- Where a robot's forearm turns on its elbow housing there is an open seam 2.0 mm wide. This part keeps spatter and grinding dust out of it.
- One side of the seam is the housing's flat end face, 90 mm across.
- The other side turns. It carries a loose PTFE ring 0.6 mm thick, which this part may rub on.
- A spigot 79.96 mm across passes through the middle and turns too; don't touch it.
- Nothing may stick out beyond 90 mm.
- Speed up to 180°/s, either way. The seam's width varies a little from arm to arm.
- Drag must stay small, because the joint senses contact with people by its torque.
- Quantity: 200 a year.

The PTFE ring leaves 1.4 mm of the seam. A lip seal doesn't fit in that, and a hard ring would either drag or leave a gap as the seam varies. Closed-cell foam 2 mm thick is squeezed by 0.6 mm, or 30 %, so it follows the variation with little force and doesn't soak up dust or oil.

It is self-adhesive and sticks to the housing, so all sliding happens on the PTFE. At 180°/s and a radius of 42 mm that is 0.13 m/s, which is slow enough for foam.

The bore is 80.4 mm, 0.2 clear of the turning spigot all round. The outside is 89 mm, so the ring stays 0.5 mm inside the edge. A flat ring in this quantity is laser cut and needs no tool.

CAD program (FreeCAD, mm):

```python
"""Elbow seam seal."""

import FreeCAD as App
import Part
from FreeCAD import Vector

bore = 80
FOAM_T = 2
SEAL_PLAY = 0.4
SEAL_INSET = 0.5
d = 90


def flat_ring(bore, outside, thickness):
    ring = Part.makeCylinder(outside / 2, thickness)
    hole = Part.makeCylinder(bore / 2, thickness + 2, Vector(0, 0, -1))
    return ring.cut(hole)


thickness = FOAM_T

result = flat_ring(bore + SEAL_PLAY, d - 2 * SEAL_INSET, thickness)
Part.show(result)
```
